We need an axle for the idle wheels of a tracked toy robot, which also ties one of its forearms together. It is pushed in by hand from one side and must not come out with the wheel.

1. Datum: the inner face of the first beam. Two beams fill 0 to 7.8 and 8.0 to 15.8 mm. Their holes are 4.9 mm wide, with recesses 6.2 mm across and 0.8 mm deep at each face.
2. Another piece can lie 0.2 mm behind the datum.
3. A bush follows up to 23.8 mm, then the wheel's hub from 24.0 to 35.8 mm. Both have holes for a cross axle, 4.7 mm over the tips with 1.8 mm arms.
4. In the forearm the last piece ends at 39.8 mm and must be filled; nothing may stand out there.
5. The track pulls on the wheel's middle, at 29.9 mm, with up to 15 N when it is stalled, which lasts about 1 s, and with about 6 N as it runs.
6. It turns in the beams, dry, at up to 125 rpm.

300,000 a year.

A plain cross axle could slide out with the wheel, so this one has a head. With a piece only 0.2 mm behind the beam, the head has to lie inside the recess: it is 6 mm across and 0.7 mm thick. The bush on the other side of the beams stops the axle from moving inward.

The cross section runs all the way from the head, so wheel and bush can be gripped anywhere, and its four tips turn in the round holes. Overall the axle is 39.8 mm long, which just fills the forearm's stack. Its free end is tapered, to find the holes.

The second beam bears the axle only up to the floor of its outer recess, at 15.0 mm, so the wheel's pull has a lever of 14.9 mm. At 15 N that makes 224 N mm, and with a section modulus of 6.7 mm³ about 33 MPa. Acetal stands about 60 MPa for as short a time as a stall lasts. While the axle turns, the stress reverses with each turn, and acetal stands only about 25 MPa for long; the running pull of 6 N makes 13 MPa. Acetal also slides dry in plastic holes. Injection moulding forms head and cross in one shot, parted through the middle.

CAD program (FreeCAD, mm):

```python
"""Stop axle. Five holes long; its head lies in a beam's recess.

The axle lies along x, and the brief's datum, the beam's inner face, is at x = 0.1."""

import FreeCAD as App
import Part
from FreeCAD import Vector

U = 8  # hole and stud pitch
GAP = 0.1  # each element stays this far inside its cell of the grid
RECESS = 0.8
AXLE_D = 4.7
AXLE_ARM = 1.8
PIN_COLLAR = 6
TAPER = 0.4  # 45 degree taper at the far end
X = Vector(1, 0, 0)


def axle_shank(start, end):
    r = AXLE_D / 2
    length = end - start
    blank = Part.makeCylinder(r, length - TAPER, Vector(start, 0, 0), X)
    tip = Part.makeCone(r, r - TAPER, TAPER, Vector(end - TAPER, 0, 0), X)
    # the seam of the round blank lies between the arms
    blank = blank.fuse(tip).rotated(Vector(0, 0, 0), X, 45)

    upright = Part.makeBox(length, AXLE_ARM, U, Vector(start, -AXLE_ARM / 2, -U / 2))
    level = Part.makeBox(length, U, AXLE_ARM, Vector(start, -U / 2, -AXLE_ARM / 2))
    arms = upright.fuse(level).removeSplitter()
    return blank.common(arms)


shank = axle_shank(2 * GAP, 5 * U - GAP)
collar = Part.makeCylinder(PIN_COLLAR / 2, RECESS - GAP, Vector(GAP, 0, 0), X)

result = shank.fuse(collar).removeSplitter()
Part.show(result)
```
